Where a lift rod enters a vacuum chamber, one end of its metal bellows has to be fixed and sealed. This piece does both. Positions are from the chamber face, on the rod's axis.

- Chamber: flat face with a 36 mm port; helium leak below 1 × 10⁻⁸ mbar l/s.
- Bracket: recess 59.2 mm across and 7 mm deep, then a 44.5 mm bore to 25.4 mm. Four M3 threads in the recess floor on a 51 mm circle, reached from the chamber side; nothing may stand above the face.
- Bellows: 41.5 mm outside, 24 mm inside, diaphragms 0.1 mm thick, welded at its outer edge 14.8 mm from the face.
- A 19 mm rod slides through without touching.
- Vacuum and process gas inside, air outside; the bellows pushes with up to 60 N.
- 200 needed yearly.

A leak-tight weld to a 0.1 mm diaphragm needs a thin edge, or the flange draws the heat away. I leave a lip 0.5 mm thick at 41.5 mm diameter and cut a relief 1.5 mm wide behind it, down to 38 mm. The material is 316, for welding and process gas. The piece is nearly all round, so it is turned from a slug in two chuckings.

The chamber seal is a 36.17 × 2.62 mm O-ring in a groove 2 mm deep, which squeezes it by 24%. The groove starts at 36.8 mm, just outside the port. Its floor is polished to a circular lay, because scratches across the ring would leak. The M3 heads sit in counterbores 3.4 mm deep, 0.4 mm below the face. Only 0.7 mm of metal is left between them and the groove, so their position matters.

The 24 mm bore leaves 2.5 mm round the rod. A 44.4 mm spigot centres the flange in the bracket and carries a second ring.

The model, in CadQuery:

```python
"""Bellows flange."""

import cadquery as cq

LEAD_IN = 0.5

BELLOWS_D = 41.5
LIP, LIP_RELIEF_D, LIP_RELIEF_W = 0.5, 38, 1.5
FLANGE_D, FLANGE_T, FLANGE_L, FLANGE_BORE = 59, 7, 14.8, 24
FLANGE_SCREWS_R = 25.5
FACE_GROOVE_D = 36.8
FACE_GROOVE_W = 3.4
FACE_GROOVE_DEPTH = 2
SPIGOT_GROOVE_D = 41.3
SPIGOT_GROOVE_W = 2.6
SPIGOT_GROOVE_X = 8.6
LEG_BORE = 44.5
SPIGOT_D = LEG_BORE - 0.1


def across(x):
    """The plane square to the axis at x; its coordinates are y and z."""
    return cq.Workplane("YZ", origin=(x, 0, 0))


def turn(profile):
    """Revolves (x, diameter) corners about the x axis."""
    return cq.Workplane("XY").polyline([(x, d / 2) for x, d in profile]).close().revolve(360, (0, 0, 0), (1, 0, 0))


relief = FLANGE_L - LIP - LIP_RELIEF_W
body = turn([
    (0, FLANGE_BORE + 2 * LEAD_IN), (0, FLANGE_D - 2 * LEAD_IN), (LEAD_IN, FLANGE_D),
    (FLANGE_T - LEAD_IN, FLANGE_D), (FLANGE_T, FLANGE_D - 2 * LEAD_IN),
    (FLANGE_T, SPIGOT_D), (relief - LEAD_IN, SPIGOT_D), (relief, SPIGOT_D - 2 * LEAD_IN),
    (relief, BELLOWS_D), (FLANGE_L, BELLOWS_D), (FLANGE_L, FLANGE_BORE), (LEAD_IN, FLANGE_BORE),
])

lip_relief = across(relief).circle(FLANGE_D / 2).circle(LIP_RELIEF_D / 2).extrude(LIP_RELIEF_W)
spigot_groove = across(SPIGOT_GROOVE_X).circle(FLANGE_D / 2).circle(SPIGOT_GROOVE_D / 2).extrude(SPIGOT_GROOVE_W)
face_groove = across(0).circle(FACE_GROOVE_D / 2 + FACE_GROOVE_W).circle(FACE_GROOVE_D / 2).extrude(FACE_GROOVE_DEPTH)
body = body.cut(lip_relief).cut(spigot_groove).cut(face_groove)

result = (
    body.copyWorkplane(cq.Workplane("ZY"))
    .polarArray(FLANGE_SCREWS_R, 0, 360, 4)
    .cboreHole(3.4, 6, 3.4, FLANGE_T)
)
```
